A toy car's fan blows along its deck. This piece catches the stream, so that the car stands still; turned edge-on, it lets the car roll. Datum: the deck's top face, at the middle of the seat.

- Fan: 55 across, axis 38 above the deck, hub about 48 away. Thrust 0.07 N, of which at least 0.04 N must be cancelled.
- Seats: two crossed slots in the 2.5 mm deck, each 2.6 wide (0.1 over the sheet as measured) and 21.7 long. One end of each is a spring finger that gives way by 0.3.
- A cell holder lies 3.5 below the deck's top face.
- Edge-on, the piece must stay over the deck, which ends 29 from the datum.
- Height above the deck: 90 at most.
- Lifted, turned and replaced by children every lesson.
- 50,000 a year.

A plain plate is all the air needs, so this is laser cut from 2.5 mm plywood, which enters the 2.6 slots with 0.1 of play. Plywood can vary by more than that, so the slots' width must follow the measured sheet. It is 76 tall and so centred on the fan's axis, with 10.5 to spare above and below the blades.

Its width is a compromise. At 51 it stays 3.5 inside the deck's end when edge-on, but it is 4 narrower than the fan. A free slipstream contracts, ideally to 55/√2 = 39, so the plate should catch well over the 57 % needed. A floor test must confirm it.

One middle tab, 22 wide, springs the finger by 0.3, and the shoulders beside it stop the plate on the deck. The tab is 3.2 deep, which keeps it 0.3 off the cell holder. Its ends taper by 0.4 over the last 1.2, to ease the finger aside. The plate's corners are rounded to 3 for the hands.

The model, in FreeCAD:

```python
"""Baffle, drawn lying: y points up from the deck's top face, and one face lies on z = 0, so that the datum is at z = 1.25."""

import FreeCAD as App
import Part
from FreeCAD import Vector

HEIGHT = 110
PLY = 2.5
CORNER_R = 3
TAB_LEAD = 0.4  # each end of the tab narrows by this much toward its tip, to ease the spring finger aside
DECK_TOP = 34
BAFFLE_W = 51
BAFFLE_TAB = 22
BAFFLE_H = HEIGHT - DECK_TOP
BAFFLE_TAB_H, BAFFLE_LEAD = 3.2, 1.2  # the tab reaches through the deck, and its ends taper over this length


def both_flanks(points):
    """A closed outline from one flank and its mirror image about x."""
    return [(x, -y) for x, y in points] + points[::-1]


def tab(width, depth=PLY, lead=TAB_LEAD):
    """A tab that hangs from y = 0; its ends taper over the length lead."""
    points = both_flanks([(0, width / 2), (depth - lead, width / 2), (depth, width / 2 - TAB_LEAD)])
    outline = Part.makePolygon([Vector(x, y, 0) for x, y in points + points[:1]])
    return Part.Face(outline).rotated(Vector(0, 0, 0), Vector(0, 0, 1), -90)


baffle = Part.makeBox(BAFFLE_W, BAFFLE_H, PLY, Vector(-BAFFLE_W / 2, 0, 0))
corners = [e for e in baffle.Edges if e.BoundBox.ZLength > PLY / 2]
baffle = baffle.makeFillet(CORNER_R, corners)
baffle = baffle.fuse(tab(BAFFLE_TAB, BAFFLE_TAB_H, BAFFLE_LEAD).extrude(Vector(0, 0, PLY))).removeSplitter()

result = baffle
Part.show(result)
```
